The plough's rubber scraper is 10 mm thick, 74 mm deep and 1,290 mm long. Screws alone would pull through it, so something must press it evenly against the blade's lower front. That is this part.

Sixteen M6 countersunk screws, 84 mm apart and centred on the blade, pass through it, the rubber and the 3 mm blade. Their heads are 13.44 mm across with a 90° cone. The screw line lies 22 mm below the rubber's upper edge and 52 mm above its lower edge; leave at least 25 mm of rubber free at the bottom, to flex and to wear. Snow slides over the front, so no head may stand out. Stones and kerbs can strike it with the tracks' full push of 1,800 N, backed by the rubber and blade. Make it easy to replace. 300 a year.

Even pressure between screws 84 mm apart asks for a stiff, straight bar, so this is a flat steel strip as long as the rubber, 1,290 mm. It is laser-cut from S235 and then countersunk.

The screw heads settle the thickness. A 13.44 mm cone round a 6.6 mm hole is 3.42 mm deep. In a 3 mm strip it would break through, and in 4 mm it would leave a sharp 0.6 mm edge. At 5 mm, 1.6 mm of straight hole remains, and the heads lie flush for the snow.

The strip is 40 mm wide, with the holes on its middle line, so both edges press alike. Its upper edge ends 2 mm short of the rubber's, and below it 32 mm of rubber stays free. The strip is the same either way round, so it can be turned end for end when one edge is battered.

The model, in CadQuery:

```python
"""Clamp strip."""

import cadquery as cq

CLEAR = {3: 3.4, 4: 4.5, 5: 5.5, 6: 6.6, 8: 9, 10: 11}
BLADE_HALF = 645
CLAMP = (26, 66, 5)
SCRAPER_SCREW = 46
SCRAPER_SCREWS = 16
SCRAPER_PITCH = 84
SUNK_HEAD = 13.44  # ISO 10642, M6

SCRAPER_Y = [(k - (SCRAPER_SCREWS - 1) / 2) * SCRAPER_PITCH for k in range(SCRAPER_SCREWS)]

clamp = (
    cq.Workplane("XY")
    .moveTo((CLAMP[0] + CLAMP[1]) / 2 - SCRAPER_SCREW, 0)
    .rect(CLAMP[1] - CLAMP[0], 2 * BLADE_HALF)
    .extrude(CLAMP[2])
    .faces(">Z")
    .workplane(origin=(0, 0, CLAMP[2]))
    .pushPoints([(0, y) for y in SCRAPER_Y])
    .cskHole(CLEAR[6], SUNK_HEAD, 90)
)

result = clamp
```
